The dust bin's lid has a pocket on its underside for the filter of a robot vacuum. The owner takes the filter out often, and all air must pass through it. Heights are from the lid's lower edge, up positive.

- Pocket: 100 × 45.3 at its mouth, corner radius 2, narrowing by 0.6° a side.
- Two ribs in the pocket stop the filter at 5.9 up. The air leaves above that level.
- To be carried, from the dusty side: a mesh of 0.3, foam of 2.0 and a pleated cassette 8.8 high, each about 97 × 42.
- Below the lid 7 mm are free; under that swings the flap of the dust inlet.
- Air is drawn upward, with at most 4,000 Pa across a clogged filter.
- No tools, and no separate seal to lose. It is rinsed with water.
- 50,000 a year for new robots.

Carrier and seal can be one piece if the carrier is soft. The frame is a tray moulded in TPE, 0.25 mm larger than the pocket on every side and tapered like it. Pushed in, it is squeezed all round, which both seals and holds it. A stiff frame would need a gasket and a catch.

Its height follows from the stack: a 1.3 mm floor, then 0.3, 2.0 and 8.8 mm make 12.4 mm. It therefore hangs 6.5 mm below the lid, where the owner can grip it.

A clogged filter is drawn upward with 4,000 Pa × 45 cm² = 18 N. That presses the cassette against the lid's ribs and away from the floor, so the floor only has to keep mesh and foam from falling. A narrow rim and two 3 mm bars are enough, and leave most of the area open to the air.

The part in FreeCAD (millimetres):

```python
"""Filter frame. A soft tray with two bars that carries mesh, foam and the pleated filter; squeezed into the lid, it seals all round.
It is drawn in its place in the robot: z = 0 is the floor under the robot, and the lid's lower edge lies at z = 49.5 (Z_LID)."""

import FreeCAD as App
import Part
from FreeCAD import Vector
from math import radians, tan

DRAFT = 0.6
SLOPE = tan(radians(DRAFT))
Z_WELD = 48.0
LID_GAP = 1.5
FILTER, Z_FILTER, Z_PLENUM = (-50.0, 50.0, -92.0, -46.7), 43.0, 55.4


def rect(x0, x1, y0, y1, r, z):
    """The outline of a rectangle with round corners, at height z."""
    corners = [(x1 - r, y1 - r, 0), (x0 + r, y1 - r, 90), (x0 + r, y0 + r, 180), (x1 - r, y0 + r, 270)]
    arcs = [Part.makeCircle(r, Vector(x, y, z), Vector(0, 0, 1), a, a + 90) for x, y, a in corners]
    edges = []
    for arc, following in zip(arcs, arcs[1:] + arcs[:1]):
        edges += [arc, Part.makeLine(arc.Vertexes[-1].Point, following.Vertexes[0].Point)]
    return Part.Wire(edges)


def prism(plan, z0, z1):
    """A solid that has the outline of a plan at z0 and narrows by the draft on its way to z1."""
    x0, x1, y0, y1, r = plan
    d = abs(z1 - z0) * SLOPE
    return Part.makeLoft([rect(x0, x1, y0, y1, r, z0),
                          rect(x0 + d, x1 - d, y0 + d, y1 - d, r - d, z1)], True, True)


Z_LID = Z_WELD + LID_GAP


def filter_plan(inset):
    x0, x1, y0, y1 = FILTER
    return x0 + inset, x1 - inset, y0 + inset, y1 - inset, max(2 - inset, 0.5)


part = prism(filter_plan(-0.25 - (Z_LID - Z_FILTER) * SLOPE), Z_FILTER, Z_PLENUM)
part = part.cut(prism(filter_plan(1.5), Z_PLENUM, Z_FILTER + 1.3))

# the openings in the floor, with the two bars left between them
openings = Part.Face(rect(*filter_plan(4), Z_FILTER)).extrude(Vector(0, 0, 2))
for x in (16, -16):
    openings = openings.cut(Part.makeBox(3, 60, 2, Vector(x - 1.5, -100, Z_FILTER)))
part = part.cut(openings)

result = part
Part.show(result)
```
